Each rail under a wheeled drone ends in an open carbon tube, 24 mm outside and 22 mm inside, that would splinter at the first kerb; design the guard that closes it and takes the knocks. Seen from the rail's axis, a tyre's side stands 36 mm outboard, and a clamp block 60 mm wide and 50 mm high, centred 9 mm inboard, lies 8 mm behind the tube's end and should be shielded as far as possible. One of its M3 screws enters the tube's bore from above, 12 mm behind the end. A separate bonded cap will shut the guard's outer end. It should weigh little, stand rain and dirt, and be made 240 times a year.

To shield the clamp block, the guard has to be much larger than the rail: 73 mm across. Centred on the rail, its 36.5 mm radius would leave no clearance to the tyre at 36 mm. So its spigot sits 10 mm off centre, and is bonded in with that offset turned 24° from level. This puts the guard's centre about 9 mm inboard of the rail's axis and 4 mm above it, in line with the clamp's width and nearly 9 mm clear of the tyre. The clamp's lower corners still stand 5 mm outside the guard's round.

A round cup is quick to turn from 6061 bar, and only the off-centre spigot has to be milled. The cup is 17.5 mm long with a 1.2 mm wall and a 1.5 mm floor, since a hollow guard that dents is cheaper to carry than a solid one.

The spigot is 21.9 mm across, which leaves a glue line in the tube's 22 mm bore, and 10 mm long, which stops it 0.5 mm short of the clamp's screw. It is bored 19 mm through. The cup's mouth has a small lead-in for the cap.

The part in CadQuery (millimetres):

```python
"""Corner housing. A hollow guard for the rail's end; its off-centre spigot is bonded into the rail.

The origin is on the guard's axis, level with the tube's end. z runs outward along the rail;
x points to the rail's axis, outboard and 24 degrees down.
"""

import cadquery as cq

LEAD = 0.5  # chamfer round the cup's floor
BOND = 0.1  # glue line, on the diameter
TUBE_WALL = 1
LEG_D = 24
HOUSING_R = 36.5
HOUSING_L = 17.5
ECCENTRIC = 10
HOUSING_WALL, HOUSING_FLOOR, HOUSING_SPIGOT, HOUSING_WAY = 1.2, 1.5, 10, 19

HOUSING_ROOM_R, RAIL_BORE = HOUSING_R - HOUSING_WALL, LEG_D - 2 * TUBE_WALL
HOUSING_OUTSIDE = [(HOUSING_R, HOUSING_L), (HOUSING_R, LEAD), (HOUSING_R - LEAD, 0)]
HOUSING_INSIDE = [(HOUSING_ROOM_R + 0.3, HOUSING_L), (HOUSING_ROOM_R, HOUSING_L - 0.3), (HOUSING_ROOM_R, HOUSING_FLOOR)]

housing = (
    cq.Workplane("XZ")
    .polyline([(0, HOUSING_FLOOR), *HOUSING_INSIDE[::-1], *HOUSING_OUTSIDE, (0, 0)])
    .close()
    .revolve(360, (0, 0, 0), (0, 1, 0))
    .faces("<Z")
    .workplane(origin=(ECCENTRIC, 0, 0))
    .circle((RAIL_BORE - BOND) / 2)
    .extrude(HOUSING_SPIGOT)
    .faces("<Z")
    .workplane(origin=(ECCENTRIC, 0, 0))
    .hole(HOUSING_WAY)
)

result = housing
```
